Design the internal gear of a strain wave reducer. It must advance 1/101 of a turn for each turn of a two-lobed cam.

The datum is its rear face, z = 0. The flexible gear inside has 200 involute teeth, module 0.3, 20 degrees, profile shift 3.1, and a tip radius of 31.025 mm when round. The cam raises that by 0.33 mm on the long axis and lowers it as much on the short one. Its teeth lie from z = 0.7 to 11.

A plate with an 85 mm skirt, 3 mm deep, fits over the rear. A bearing ring meets the front at z = 10, with a 68 mm bore 3.5 mm deep. Both must centre with 0.006 mm of play. From plate to ring, on a 77 mm circle, run sixteen M4 bolts from 11.25 degrees, four M3 screws from 45 degrees, and a 3 mm dowel at 0.

Torque is 204 Nm peak, 369 in shock, in grease. Yearly need: 2,000.

A two-lobed cam advances the gear by the difference in teeth, so 202 against 200 gives 2 / 202 = 1/101.

Tips at radius 30.975 mm give 0.38 mm of working depth on the long axis. Roots at 31.415 leave 0.06 mm over the lifted tips. On the short axis the gears part by 30.975 − 30.695 = 0.28 mm near mid-length. Each flank is eased by up to 0.06 mm toward the tip, so that entering teeth pass.

The blank is ductile iron, turned from continuous-cast tube. The teeth run straight through all 13 mm, so one broach cuts them, and 2,000 a year pay for it. Both pilots, 84.994 and 67.994 mm, are then ground true to the teeth.

The front spigot is 3 mm long and keeps 2.6 mm of wall outside the roots. The dowel's hole is 3.2 mm, so it doesn't fight the pilots.

The part in CadQuery (millimetres):

```python
"""Circular spline. Its rear face, the brief's z = 0, lies at z = 11.5 here; z points the same way."""

from math import acos, cos, degrees, pi, radians, sin, tan
import cadquery as cq

SPLINE_REAR, SPLINE_FRONT = 11.5, 21.5
EDGE, FINE_EDGE, ROOT = 0.5, 0.3, 0.4
PILOT_PLAY = 0.006
BOLT_HOLE = 4.5  # ISO 273 for M4
REAR_CIRCLE, REAR_BOLTS = 77, 16
RATIO = 100
FLEX_TEETH = 2 * RATIO
SPLINE_TEETH = FLEX_TEETH + 2
MODULE, PRESSURE_ANGLE, SHIFT = 0.3, 20, 3.1
LIFT = 0.33  # the cam's rise above its mean radius
TOOTH_HEIGHT, WORKING_DEPTH, TIP_ROOM = 0.47, 0.38, 0.06  # stub teeth, as they stand over the balls
FLANK_EASE = 0.002  # the teeth take this up as the sleeve bends, so both flanks bear with no backlash
TAPER, CROWN_R = 0.016, 1000  # the sleeve flares, so the teeth sink toward its mouth, along an arc
TIP_RELIEF, TIP_RELIEF_LENGTH = 0.06, 0.2  # on each flank of the circular spline: entering tips pass by 0.04, and by 0.02 under shock
FLEX_ROOT_R = MODULE * (FLEX_TEETH / 2 - 1.25 + SHIFT)
FLEX_TIP_R = FLEX_ROOT_R + TOOTH_HEIGHT
SPLINE_TIP_R = FLEX_TIP_R + LIFT - WORKING_DEPTH
SPLINE_ROOT_R = FLEX_TIP_R + LIFT + TIP_ROOM
SPLINE_D, SPIGOT_D, SPIGOT_END = 85, 68, 24.5
CAM_WIDTH = 9
RETAINER_T = 0.5
BEARING_WIDTH = 7
REAR_BEARING = 6
CAM_REAR = REAR_BEARING + BEARING_WIDTH + RETAINER_T
BALL_PLANE = CAM_REAR + CAM_WIDTH / 2
SCREWS = 4
SCREW_HOLE = 3.4
REAR_SCREW_ANGLE = 45
DOWEL_HOLE = 3.2  # a dowel is tight in its bearing ring only, and clocks the pieces that the pilots centre


def sunk(z):
    """How much deeper the flexspline's teeth are cut at z than over the balls."""
    return TAPER * (BALL_PLANE - z) + (BALL_PLANE - z) ** 2 / (2 * CROWN_R)


SPLINE_R = (SPLINE_D - PILOT_PLAY) / 2
SPIGOT_R = (SPIGOT_D - PILOT_PLAY) / 2


def polar(r, angle):
    return r * cos(radians(angle)), r * sin(radians(angle))


def spaced(count, first=0):
    return [first + 360 * k / count for k in range(count)]


def tooth_thickness(r, z=BALL_PLANE):
    """The flexspline's involute tooth, across at radius r and height z."""
    pitch_r, alpha = MODULE * FLEX_TEETH / 2, radians(PRESSURE_ANGLE)
    there = acos(pitch_r * cos(alpha) / r)
    at_pitch = MODULE * pi / 2 + 2 * (SHIFT * MODULE - sunk(z)) * tan(alpha)
    return 2 * r * (at_pitch / (2 * pitch_r) + tan(alpha) - alpha - tan(there) + there)


def across(flank):
    """The corners of a tooth or gap as (radius, angle from its middle); flank lists (radius, width there) from the inside out."""
    side = [(r, degrees(width / 2 / r)) for r, width in flank]
    return [(r, -half) for r, half in side] + side[::-1]


def spline_gap(r):
    """The circular spline's gap, across at radius r: the flexspline's tooth as the cam lifts it, eased on a parabola toward the tips."""
    eased = max(0, 1 - (r - SPLINE_TIP_R) / TIP_RELIEF_LENGTH) ** 2
    return tooth_thickness(r - LIFT) + FLANK_EASE + 2 * TIP_RELIEF * eased


SPLINE_FLANK = [(r, spline_gap(r)) for r in (SPLINE_TIP_R - 0.02, SPLINE_TIP_R + TIP_RELIEF_LENGTH / 2, SPLINE_TIP_R + TIP_RELIEF_LENGTH, SPLINE_ROOT_R)]
SPLINE_OUTLINE = [polar(r, a + half) for a in spaced(SPLINE_TEETH) for r, half in across(SPLINE_FLANK)]

spline = (
    cq.Workplane("XZ")
    .moveTo(SPLINE_TIP_R + EDGE, SPLINE_REAR)
    .lineTo(SPLINE_R - EDGE, SPLINE_REAR)
    .lineTo(SPLINE_R, SPLINE_REAR + EDGE)
    .lineTo(SPLINE_R, SPLINE_FRONT - EDGE)
    .lineTo(SPLINE_R - EDGE, SPLINE_FRONT)
    .lineTo(SPIGOT_R + ROOT, SPLINE_FRONT)
    .tangentArcPoint((SPIGOT_R, SPLINE_FRONT + ROOT), relative=False)
    .lineTo(SPIGOT_R, SPIGOT_END - EDGE)
    .lineTo(SPIGOT_R - EDGE, SPIGOT_END)
    .lineTo(SPLINE_TIP_R + EDGE, SPIGOT_END)
    .lineTo(SPLINE_TIP_R, SPIGOT_END - EDGE)
    .lineTo(SPLINE_TIP_R, SPLINE_REAR + EDGE)
    .close()
    .revolve(360, (0, 0, 0), (0, 1, 0))
)

spline = (
    spline.copyWorkplane(cq.Workplane("XY", origin=(0, 0, SPLINE_FRONT)))
    .polarArray(REAR_CIRCLE / 2, 180 / REAR_BOLTS, 360, REAR_BOLTS)
    .hole(BOLT_HOLE)
    .polarArray(REAR_CIRCLE / 2, REAR_SCREW_ANGLE, 360, SCREWS)
    .hole(SCREW_HOLE)
    .pushPoints([(REAR_CIRCLE / 2, 0)])
    .cskHole(DOWEL_HOLE, DOWEL_HOLE + 2 * FINE_EDGE, 90)
)

gaps = (
    cq.Workplane("XY", origin=(0, 0, SPLINE_REAR))
    .polyline(SPLINE_OUTLINE)
    .close()
    .extrude(SPIGOT_END - SPLINE_REAR)
)

result = spline.cut(gaps)
```
